- Outboard wall of a robot's left upper arm, which is 84 mm wide.
- Datum: elbow axis; y rearward, z up, x from the arm's middle.
- Elbow servo: eight M4 on a 70 mm circle, first at 22.5°; its 42 mm output turns through the wall. A 4 mm ring between servo and wall takes the servo's 52 mm pilot, 3 mm high.
- Steel top plate: z 282.8 to 287.8, rear corner cut at 45° from y 24.
- Rear panel on y 43.5: M3 at x 14.5, z 207.5 and 276.5; x 33, z −24, 125.5 and 154.
- 3 mm screws into covers at (y, z) (−39, 210), (−24, 146.6), (15, 79.1), (9, 56.4), (−33.9, 28.5), (−27.3, −34.9); into a corner block at (20.5, 191), (31, 168.5).
- Covers 2 mm thick wrap its front edge: outside at y −45, on a 30° slope 46.5 mm behind the axis, and at R50 round the elbow.
- Above the elbow, two walls share 32 N m bending and 26 N m twist.
- 120 a year.

Bent sheet gives this wall its rear flanges without tooling. I laser-cut 1.5 mm S355 and make three bends: two at 45° for the cut rear corner and its tab, one square for the lower flange. Clinch nuts in both take the rear panel.

The front edge stays 2 mm inside the covers' outline, so they can wrap it. Where the slope meets the elbow's round, only about 29 mm of depth is left. With the flange, two walls have a section modulus of some 600 mm³ there, so 32 N m gives about 53 MPa. Twist adds more in an open channel; I estimate 180 MPa in all, to be tested, against a yield of 355. A 9 mm radius keeps that corner from acting as a notch.

A 46 mm hole clears the turning output. The 34 × 14 mm window near the top has round ends for the same reason as the throat.

The part in CadQuery (millimetres):

```python
"""Arm outer side left."""

import math
import cadquery as cq

J3_TO_J4 = 287.8
CLEAR = {2: 2.4, 2.5: 2.9, 3: 3.4, 4: 4.5, 5: 5.5, 6: 6.6, 8: 9}
CLINCH = {3: (4.2, 6.3, 1.5), 4: (5.4, 7.9, 2)}  # hole, across, high
MEDIUM_OUT, MEDIUM_CASE_PCD = 42, 70  # the elbow servo
COVER_T = 2
ARM_W = 84
ARM_T = 1.5
ARM_R = 2.5
ARM_FRONT = -45
ARM_BACK = 43.5
ARM_IN = ARM_W / 2 - ARM_T
BARREL_R, SLOPE, SLOPE_OFFSET, SLOPE_R = 50, 30, 46.5, 100
THROAT_R = 9  # between slope and barrel, where the sides are narrowest
FACET_Y, FACET_BOTTOM, FLANGE_TOP, FLANGE_BOTTOM = 24, 202, 160, -29
FACET_X = ARM_W / 2 - (ARM_BACK - FACET_Y)
BACK_TAB_SCREWS = [(14.5, 276.5), (14.5, 207.5)]
BACK_FLANGE_SCREWS = [(33, 154), (33, 125.5), (33, -24)]
GUSSET_SCREWS = [(20.5, 191), (31, 168.5)]
RIB_INSET = 4
SIDE_WINDOW, SIDE_WINDOW_Z = (34, 14), 275  # beside the servo under the top plate; its round ends stop short of the front edge, the bend and the weld
Z = cq.Vector(0, 0, 1)


def at_x(x):
    return cq.Workplane("YZ", origin=(x, 0, 0))


def at_y(y):
    return cq.Workplane("XZ", origin=(0, y, 0))


def at_z(z):
    return cq.Workplane("XY", origin=(0, 0, z))


def polar(r, angle):
    return r * math.cos(math.radians(angle)), r * math.sin(math.radians(angle))


def ring(pcd, count, start=0):
    return [polar(pcd / 2, start + k * 360 / count) for k in range(count)]


def outline(plane, corners):
    """A closed outline from its corners: (u, v), or (u, v, radius) where the corner is rounded."""
    points, ends = [cq.Vector(*c[:2]) for c in corners], []
    for k, (corner, p) in enumerate(zip(corners, points)):
        back, ahead = (points[k - 1] - p).normalized(), (points[(k + 1) % len(points)] - p).normalized()
        r = corner[2] if len(corner) > 2 else 0
        half = back.getAngle(ahead) / 2
        ends.append((p + back * (r / math.tan(half)), p + (back + ahead).normalized() * (r / math.sin(half) - r), p + ahead * (r / math.tan(half))) if r else (p, p, p))
    last = ends[-1][2]
    path = plane.moveTo(last.x, last.y)
    for start, middle, end in ends:
        if (start - last).Length > 1e-6:
            path = path.lineTo(start.x, start.y)
        if (start - end).Length > 1e-6:
            path = path.threePointArc((middle.x, middle.y), (end.x, end.y))
        last = end
    return path.close()


def bent(plane, corners, t, r):
    """The section of a bent sheet. The corners follow one face; the metal lies to their left."""
    points = [cq.Vector(*c) for c in corners]
    lefts = [Z.cross(b - a).normalized() for a, b in zip(points, points[1:])]
    near, far = [corners[0]], [(points[0] + lefts[0] * t).toTuple()[:2]]
    for p, a, b in zip(points[1:], lefts, lefts[1:]):
        outside = a.cross(b).z > 0
        near.append((p.x, p.y, r + t if outside else r))
        far.append((*(p + (a + b) * (t / (1 + a.dot(b)))).toTuple()[:2], r if outside else r + t))
    return outline(plane, [*near, corners[-1], (points[-1] + lefts[-1] * t).toTuple()[:2], *reversed(far)])


def drills(plane, mouths, d, depth):
    return plane.pushPoints(mouths).circle(d / 2).extrude(depth)


def sloped(across, along):
    """A point (y, z) from its distance behind the elbow's axis, square to the slope, and its distance up the slope."""
    (cy, cz), (sy, sz) = polar(across, SLOPE), polar(along, SLOPE + 90)
    return cy + sy, cz + sz


def slope_knee(inset):
    """Where the front face meets the slope."""
    y = ARM_FRONT + inset
    return sloped(SLOPE_OFFSET + inset, ((SLOPE_OFFSET + inset) * math.cos(math.radians(SLOPE)) - y) / math.sin(math.radians(SLOPE)))


def barrel_heel(r, y):
    """Where the barrel's lower tangent reaches y."""
    return sloped((y - r * math.sin(math.radians(SLOPE))) / math.cos(math.radians(SLOPE)), -r)


def front_line(inset, top):
    return [(ARM_FRONT + inset, top), (*slope_knee(inset), SLOPE_R - inset)]


def barrel_line(r):
    return [(*sloped(-r, r), r), (*sloped(-r, -r), r)]


SCREW_INSET = COVER_T + RIB_INSET
ARM_COVER_SCREWS = [(ARM_FRONT + SCREW_INSET, 210), sloped(SLOPE_OFFSET + SCREW_INSET, 139), sloped(SLOPE_OFFSET + SCREW_INSET, 61)]
BARREL_SCREWS = [sloped(36, BARREL_R - SCREW_INSET + 0.3), *[polar(BARREL_R - SCREW_INSET + 0.3, a) for a in (140, 232)]]
ARM_BEND, SIDE_TOP = ARM_R + ARM_T, J3_TO_J4 - 2  # the top plate is welded in the open corner

x, r = ARM_W / 2, BARREL_R - COVER_T
back, facet = ARM_BACK - ARM_BEND, FACET_Y - ARM_BEND * math.tan(math.pi / 8)
plate = outline(at_x(ARM_IN), [
    *front_line(COVER_T, SIDE_TOP), (*sloped(SLOPE_OFFSET + COVER_T, r), THROAT_R), *barrel_line(r), barrel_heel(r, back),
    (back, FLANGE_TOP + 2), (facet, FACET_BOTTOM - 2), (facet, SIDE_TOP),
]).extrude(ARM_T)

# chamfered rear corner and its tab
corner = bent(at_z(FACET_BOTTOM), [(x, 0), (x, FACET_Y), (FACET_X, ARM_BACK), (8, ARM_BACK)], ARM_T, ARM_R).extrude(SIDE_TOP - FACET_BOTTOM)
# rear flange
flange = bent(at_z(FLANGE_BOTTOM), [(x, back - 1), (x, ARM_BACK), (25, ARM_BACK)], ARM_T, ARM_R).extrude(FLANGE_TOP - FLANGE_BOTTOM)

result = (
    plate.union(corner)
    .union(flange)
    .cut(at_x(ARM_IN).center(0, SIDE_WINDOW_Z).slot2D(*SIDE_WINDOW).extrude(ARM_T))
    .cut(drills(at_x(ARM_IN), ARM_COVER_SCREWS + BARREL_SCREWS + GUSSET_SCREWS, CLEAR[3], ARM_T))
    .cut(drills(at_y(ARM_BACK), BACK_TAB_SCREWS + BACK_FLANGE_SCREWS, CLINCH[3][0], ARM_T))
    .cut(drills(at_x(ARM_IN), ring(MEDIUM_CASE_PCD, 8, 22.5), CLEAR[4], ARM_T))
    .cut(at_x(ARM_IN).circle((MEDIUM_OUT + 4) / 2).extrude(ARM_T))
)
```
